- Hinge pin for an underwater work arm; the same pin also anchors the arm's hydraulic cylinders. 48 a year.
- Two aluminium link plates, each 8 mm thick with a 16 mm hole, have their inner faces 54.4 mm apart. The pin must not turn in them.
- Between the plates a hub turns on the pin, on two phenolic bushes of 16 mm bore. They are 17.5 mm long and reach inward from faces 52 mm apart. Pressing them in closes their bore by about 0.05 mm.
- Where the pin anchors a cylinder, an aluminium clevis fills the space between the plates instead. The pin passes through 16 mm holes in both its cheeks, 17 mm apart, and the cylinder's eye, 16 mm wide, turns between them. Besides the pin, only one M6 screw a side, in a 6.6 mm hole, ties the clevis to the plates.
- Worst loads: 350 N m tipping the hub sideways, or 7.9 kN from a cylinder.
- An M12 lock nut, 14.4 mm high, holds the pin. Tightening it must not pinch the hinge.
- Sea water and silt, to 1,000 m. The pin is drawn out for service.

Sea water rules out plain steel, so the pin is drawn in 316, passivated. The load at a cylinder is too much for that, and the bar must change to duplex 1.4462.

The shank is 15.9 mm across, which leaves about 0.05 mm of play in the fitted bushes. For 7 mm under the head it grows to 16.04 mm and presses into the near plate. The pin therefore stays still, and wear falls on the bushes. Only this short length is tight, so the pin slides in and out by hand for most of its way.

The tipping moment puts 350 / 0.0624 = 5.6 kN on each plate. With the bush load spread evenly, bending peaks at 56 N m, and 56,000 / 395 mm³ = 142 MPa. Plain 316 yields at about 205.

At a cylinder, each plate has to take half of the 7.9 kN, and the clevis passes little of it on. An M6 screw that clamps with 6 kN holds about 0.9 kN by friction; the rest reaches the plate through the pin. The cheeks hardly stiffen the pin either: it has 0.1 mm of play in them, and tilts by only about 0.05 mm across one. So the clevis can't be counted on. From the middle of a plate to the middle of half the eye is 27.2 mm, and the pin bends with up to 107 N m, or 272 MPa. That is past the yield of 316. Duplex 1.4462 yields at 450 or more and stands sea water better, so the pin must be turned from that, to the same drawing.

The shank is 70.4 mm long, the full width over the plates. The nut stops against its end and cannot squeeze the plates on to the hub. The M12 thread end is 17 mm long. Two flats, 18 mm apart on the 22 mm head, take a spanner.

The model, in CadQuery:

```python
"""Pivot pin."""

import cadquery as cq

ROOT = {10: 7.7, 12: 9.4}  # thread reliefs
RELIEF = 3
PLAY, LEAD = 0.05, 0.5  # running fit, taken off the shaft; lead-in chamfer
PLATE_T = 8
PIN_D, PIN_PRESS, PIN_HEAD, PIN_THREAD = 16, 0.04, 22, (12, 17)
BUSH_FLANGE = (26, 1)
HUB_W = 52
END_PLAY = 0.4
ARM_GAP = HUB_W + 2 * BUSH_FLANGE[1] + END_PLAY

PIVOT_GRIP = ARM_GAP + 2 * PLATE_T
size = PIN_D
grip = PIVOT_GRIP
washer = 0

d, tight, head, screw, end = size - 2 * PLAY, size + PIN_PRESS, size + PIN_HEAD - PIN_D, PIN_THREAD[0], -grip - washer - PIN_THREAD[1]  # a bush closes by half of this play as it is pressed in
root = ROOT[screw]

pin = (
    cq.Workplane("XZ")
    .polyline([
        (0, 5),
        (head / 2 - 1, 5),
        (head / 2, 4),
        (head / 2, 0),
        (tight / 2, 0),
        (tight / 2, 1 - PLATE_T),
        (d / 2, 0.5 - PLATE_T),
        (d / 2, -grip + LEAD),
        (d / 2 - LEAD, -grip),
        (root / 2, -grip),
        (root / 2, -grip - RELIEF),
        (screw / 2, -grip - RELIEF),
        (screw / 2, end + 1),
        (screw / 2 - 1, end),
        (0, end),
    ])
    .close()
    .revolve(360, (0, 0), (0, 1))
    .intersect(cq.Workplane("XY").box(size + 2, 2 * head, 4 * grip))  # spanner flats
)

result = pin
```
